This part ties the moving end of a cable chain to a vertical carriage and trips the two limit sensors. Datum is the lower of two M3 threads, 24 mm apart vertically, in the carriage's right flank.

The chain's end face lies 9 mm behind the datum, with two M3 holes 29 and 41 mm out from the flank and 31 mm up. The head plate is screwed to the carriage's front, 5 mm ahead of the datum, and juts out 2 mm past the flank, from 40 mm below the datum to 44 mm above it. The sensors are fixed to the frame, with beams 416 mm apart. Their slots are 5 mm wide, centred 10.3 mm out from the flank, and reach from 18 to 27 mm behind the datum, open to the front. The carriage travels 400 mm; each sensor must trip 2 mm beyond its end. At the lowest point of travel the lower beam is 55 mm below the datum. Chain and leads pull with a few newtons. 60 a year, indoors.

Loads are small and three planes are wanted, so one folded sheet does it: 1.52 mm DC01 steel, laser-cut, bent and painted. Making flag and bracket in one piece also saves a joint that could shift the trip points.

A leg 14 mm long bends forward and lies on the carriage's flank. As drawn it is too long: its front edge ends 14 - 9 = 5 mm ahead of the datum, right at the head plate's back, with no gap. Paint and the 0.2 mm of play in the screw holes can then hold the head plate off its seat. The leg must be shortened to 13 mm before the part is made, which leaves 1 mm free and 4 mm from the holes' centres to the edge. The main plate, 46 mm wide and 81 high, runs outward to the chain and carries its two holes.

The flag hangs below on a 16 mm wide stem and bends backward, into the sensor slots. Its height follows from the beams: 416 - 404 = 12 mm. Its lower edge is 53 mm below the datum, 2 mm above the lower beam at the end of travel. It enters the slot by 7 of its 9 mm, with 1.7 mm free on each side, which allows for bending tolerance.

The model, in CadQuery:

```python
"""Chain bracket. The origin lies on the carriage's flank, 9 behind and 2 above the datum; x points outward, y backward, z up."""

import cadquery as cq

CLEARANCE = {2: 2.2, 2.5: 2.7, 3: 3.4, 4: 4.5, 5: 5.5, 6: 6.6, 8: 9}
SHEET = 1.52
BEND_R = 1.6


def grid(first, second):
    return [(a, b) for a in first for b in second]


def shifted(points, da, db):
    return [(a + da, b + db) for a, b in points]


COLUMN_D = 40
COLUMN_Y = 246
COLUMN_BACK = COLUMN_Y + COLUMN_D / 2
SCREW_Y = 187
CARRIAGE_Z = 360
CARRIAGE_W = 68
CHAIN_X = 69
CHAIN_H = 20
CHAIN_R = 38
CHAIN_Y, CHAIN_Z = COLUMN_BACK - CHAIN_H / 2 - CHAIN_R, 115  # centre of the loop
CHAIN_MOVING = 260
CHAIN_HOLES = grid((-6, 6), (14,))
BRACKET_Y = CHAIN_Y - CHAIN_R - CHAIN_H / 2
BRACKET_W, BRACKET_Z, BRACKET_LEG, BRACKET_SCREWS = 46, (-40, 41), 14, grid((-26,), (-2, 22))
VANE_X, VANE_Z, VANE_L, VANE_STEM = 9.5, (-55, -43), 16, (15, 31)  # it trips the sensors 2 beyond the range


def folded(corner, leg_x, leg_y, z):
    """A sheet angle along z: its outer corner, and the signed lengths of its two legs."""
    (x, y), tx, ty = corner, SHEET * leg_x / abs(leg_x), SHEET * leg_y / abs(leg_y)
    middle = (z[0] + z[1]) / 2
    return (
        cq.Workplane("XY", origin=(0, 0, z[0]))
        .polyline([(x, y), (x + leg_x, y), (x + leg_x, y + ty), (x + tx, y + ty), (x + tx, y + leg_y), (x, y + leg_y)])
        .close()
        .extrude(z[1] - z[0])
        .edges(cq.selectors.NearestToPointSelector((x + tx, y + ty, middle)))
        .fillet(BEND_R)
        .edges(cq.selectors.NearestToPointSelector((x, y, middle)))
        .fillet(BEND_R + SHEET)
    )


bracket = folded((0, 0), BRACKET_W, -BRACKET_LEG, BRACKET_Z)
stem = cq.Workplane("XY", origin=(VANE_STEM[0], -SHEET, VANE_Z[1])).box(
    VANE_STEM[1] - VANE_STEM[0], SHEET, BRACKET_Z[0] - VANE_Z[1], centered=False
)
vane = folded((VANE_X, -SHEET), VANE_STEM[1] - VANE_X, VANE_L + SHEET, VANE_Z)  # vane for the limit sensors

screw_holes = (
    cq.Workplane("YZ")
    .pushPoints(shifted(BRACKET_SCREWS, SCREW_Y - BRACKET_Y, 0))
    .circle(CLEARANCE[3] / 2)
    .extrude(SHEET)
)
chain_holes = (
    cq.Workplane("XZ")
    .pushPoints(shifted(CHAIN_HOLES, CHAIN_X - CARRIAGE_W / 2, CHAIN_Z + CHAIN_MOVING - CARRIAGE_Z))
    .circle(CLEARANCE[3] / 2)
    .extrude(SHEET)
)

result = bracket.union(stem).union(vane).cut(screw_holes).cut(chain_holes)
```
